- Two of these raise a crank shaft's pillow blocks above a steel deck.
- The shaft's axis must be 129.2 mm above the deck; the block's own axis is 49.2 mm above its base.
- Block: base 184 x 54 mm, two M14 bolts 137 mm apart along the base. Datum: midway between them.
- Across the base, a reducer stands 39 mm from the datum on one side, and a crank turns 67 mm away on the other.
- Load: up to 7 kN down through the bearing when one side jams and the drive stalls.
- The block must be removable with the deck in place, and its nuts reachable from the side.
- Under a hood, damp but not hosed.
- 60 a year.

The height is fixed at 129.2 - 49.2 = 80 mm, and nuts must be reached under the block's base. A rectangular tube lying on its side gives both: 80 mm is a stock size, and the open ends let a spanner in.

The section is 60 x 80 x 4 mm in 304. Its 60 mm width carries the 54 mm base and leaves 9 mm to the reducer. The two upright walls take the load: 7,000 N over 2 x 4 x 190 mm is 4.6 MPa.

The length is 190 mm, 3 mm beyond the base at each end. The bolt holes are then only 26.5 mm inside the tube's ends, within easy reach for a nut.

Both holes are 15.5 mm, through the top wall only, so that the block can be shifted to line up the shaft. The tube is sawn square, drilled in a jig and welded to the deck.

The part in CadQuery (millimetres):

```python
"""Bearing pedestal."""

import cadquery as cq

PILLOW_BOLTS = 137
PEDESTAL_L = 190
PEDESTAL_W = 60
PEDESTAL_H = 80
PEDESTAL_WALL = 4


def tube(length, w, h, wall):
    outer = cq.Workplane("YZ").rect(w, h).extrude(length / 2, both=True).edges("|X").fillet(wall + 1)
    bore = (
        cq.Workplane("YZ")
        .rect(w - 2 * wall, h - 2 * wall)
        .extrude(length / 2, both=True)
        .edges("|X")
        .fillet(1)
    )
    return outer.cut(bore)


# Holes in the top wall only
bolt_holes = (
    cq.Workplane("XY", origin=(0, 0, PEDESTAL_H / 2))
    .rarray(PILLOW_BOLTS, 1, 2, 1)
    .circle(15.5 / 2)
    .extrude(-PEDESTAL_WALL)
)

pedestal = tube(PEDESTAL_L, PEDESTAL_W, PEDESTAL_H, PEDESTAL_WALL).cut(bolt_holes)

result = pedestal
```
